In a three-jaw gripper this part turns a piston's 22 mm lift into 13 mm of radial travel at three jaws, 120° apart, pulling them inward with up to 4.27 kN from the piston and pushing them outward with up to 4.43 kN, every ten seconds. With heights from the robot's face and the jaws closed, each jaw offers a sloping T-slot, 13.4 wide and 4.06 deep behind lips 7.6 apart and 4.2 thick, whose outer face is 23.5 mm from the axis at z = 47.6 and which starts at z = 40.9; the housing gives a chamber 60.6 mm across with its floor at z = 37.3, closed above z = 69.8, and three flats 21.5 mm from the axis, between the jaws, against side loads of 1,257 N. Below, a seal for a 16 mm rod, a piston with a 16 mm pilot at z = 9.0, an M8 bolt and a 9 x 1 mm O-ring that seals the bolt's hole complete its neighbours; 600 a year.

Loaded sliding calls for a hard skin on a tough core: 16MnCr5, turned, with the heads milled on an angle plate, then case hardened and ground. The rod is hard chromed for its seal.

Chamber height less lift and 0.5 mm of clearance leaves 10 mm for the wedge. Its three T-heads slope 13 in 22. Each is 12.2 mm wide and 4 mm thick on a 6.4 mm neck, so two wings bear 2.3 mm each on the lips. The pull on a head is 4,270 / 3 / sin 30.6° = 2,800 N. Over 11.6 mm of slope that is 52 MPa, and 78 MPa when closed, where only 6.7 mm of height is in the slot. The necks' roots have R0.5, since they bend at every grip.

Between the heads, three flats of about 130 mm² slide on the housing and take side loads at 10 MPa, so the rod need not guide. Its end is threaded M8, with a recess for an O-ring.

CAD program (CadQuery, mm):

```python
"""Wedge hook. . Three sloping T-heads on the piston rod, at their height with the jaws closed. Between the heads three ground flats guide it in the housing."""

import math
import cadquery as cq

ARMS = (90, 210, 330)
STROKE = 13
LIFT = 22  # stroke of the piston
EDGE = 0.3  # chamfer on the outline of the wedge's top and underside
DRILL_POINT = 118
BASE_T = 8
TOP_Z = 70
ROD_D = 16
GUIDE_AT = 21.5  # the three flats between the channels, on which the wedge slides
WELL_Z = 37.3
SPIGOT_H = 2.9
PISTON_Z = BASE_T + SPIGOT_H
PISTON_LAND = 0.8
PISTON_GROOVE_W = 3
RING_SEAT_W = 2
PISTON_T = PISTON_LAND + PISTON_GROOVE_W + RING_SEAT_W
HUB_DEEP = 5.9
PILOT_DEEP = 1.8
ROD_END_Z = PISTON_Z + PISTON_T - HUB_DEEP - PILOT_DEEP
ROD_RING_BORE, ROD_RING_CORD = 9, 1
JAW_TOP = TOP_Z - 0.4
WEDGE_Z, WEDGE_TOP = WELL_Z + 0.3, JAW_TOP - LIFT
WEDGE_D, WEDGE_PLAY = 59.6, 0.035  # on each flat; the anodic coat of the housing takes 0.015 of the play
HOOK_AT = 23.5  # the head's outer face, at the wedge's top
HOOK_W, HOOK_T, NECK_W, NECK_L = 12.2, 4, 6.4, 4.4
HOOK_R, HOOK_ROOM = 0.5, 0.6  # roots of the necks and corners of the T-slots; the edges of heads and lips stay beside these radii
ROD_PLAY, ROD_LEAD, ROD_FILLET = 0.02, 0.8, 0.8  # the chrome takes up the play

# M8 x 1.25 in the rod's end: diameter and depth of drill, thread and counterbore
DRILL_D, DRILL_DEEP = 6.8, 20
THREAD_D, THREAD_DEEP = 8, 16.5
SEAT_D, SEAT_DEEP = ROD_RING_BORE + 2 * ROD_RING_CORD, 0.75


def tan(angle):
    return math.tan(math.radians(angle))


def revolved(points):
    """A round body from its half section, as (radius, z)."""
    return cq.Workplane("XZ").polyline(points).close().revolve(360, (0, 0), (0, 1))


RAMP_PLANE = cq.Plane(origin=(HOOK_AT, 0, WEDGE_TOP), xDir=(0, 1, 0), normal=(-STROKE, 0, LIFT))
WING_Y = (HOOK_W + NECK_W + 2 * HOOK_ROOM) / 4  # middle of the strip where a wing bears on a lip
FLAT_AT = GUIDE_AT - WEDGE_PLAY

rod = (ROD_D - ROD_PLAY) / 2
base = cq.Workplane("XY", origin=(0, 0, WEDGE_Z))
wedge = (
    base.polygon(3, 4 * FLAT_AT)
    .extrude(WEDGE_TOP - WEDGE_Z)
    .rotate((0, 0, 0), (0, 0, 1), ARMS[0])
    .intersect(base.circle(WEDGE_D / 2).extrude(WEDGE_TOP - WEDGE_Z))
    .faces("|Z")
    .edges()
    .chamfer(EDGE)
)

# the room around a T-head
root = HOOK_T + NECK_L
outline = [
    (-WEDGE_D / 2, root - WEDGE_D),
    (WEDGE_D / 2, root - WEDGE_D),
    (WEDGE_D / 2, root),
    (NECK_W / 2, root),
    (NECK_W / 2, HOOK_T),
    (HOOK_W / 2, HOOK_T),
    (HOOK_W / 2, 0),
    (-HOOK_W / 2, 0),
    (-HOOK_W / 2, HOOK_T),
    (-NECK_W / 2, HOOK_T),
    (-NECK_W / 2, root),
    (-WEDGE_D / 2, root),
    (-WEDGE_D / 2, root - WEDGE_D),
]
profile = (
    cq.Sketch()
    .polygon(outline)
    .vertices(cq.selectors.BoxSelector((-WING_Y, -1, -1), (WING_Y, root + 1, 1)))
    .fillet(HOOK_R)
)
room = cq.Workplane(RAMP_PLANE).placeSketch(profile).extrude(LIFT, both=True)
for arm in ARMS:
    wedge = wedge.cut(room.rotate((0, 0, 0), (0, 0, 1), arm))

wedge = wedge.union(
    revolved([
        (0, ROD_END_Z),
        (rod - ROD_LEAD * tan(20), ROD_END_Z),
        (rod, ROD_END_Z + ROD_LEAD),
        (rod, WEDGE_Z),
        (0, WEDGE_Z),
    ])
)
wedge = wedge.edges(
    cq.selectors.BoxSelector(
        (-rod - 1, -rod - 1, WEDGE_Z - 0.1), (rod + 1, rod + 1, WEDGE_Z + 0.1), boundingbox=True
    )
).fillet(ROD_FILLET)

thread = revolved([
    (0, 0),
    (SEAT_D / 2, 0),
    (SEAT_D / 2, SEAT_DEEP),
    (THREAD_D / 2, SEAT_DEEP),
    (THREAD_D / 2, THREAD_DEEP),
    (DRILL_D / 2, THREAD_DEEP),
    (DRILL_D / 2, DRILL_DEEP),
    (0, DRILL_DEEP + DRILL_D / 2 / tan(DRILL_POINT / 2)),
])
wedge = wedge.cut(thread.translate((0, 0, ROD_END_Z)))

result = wedge
```
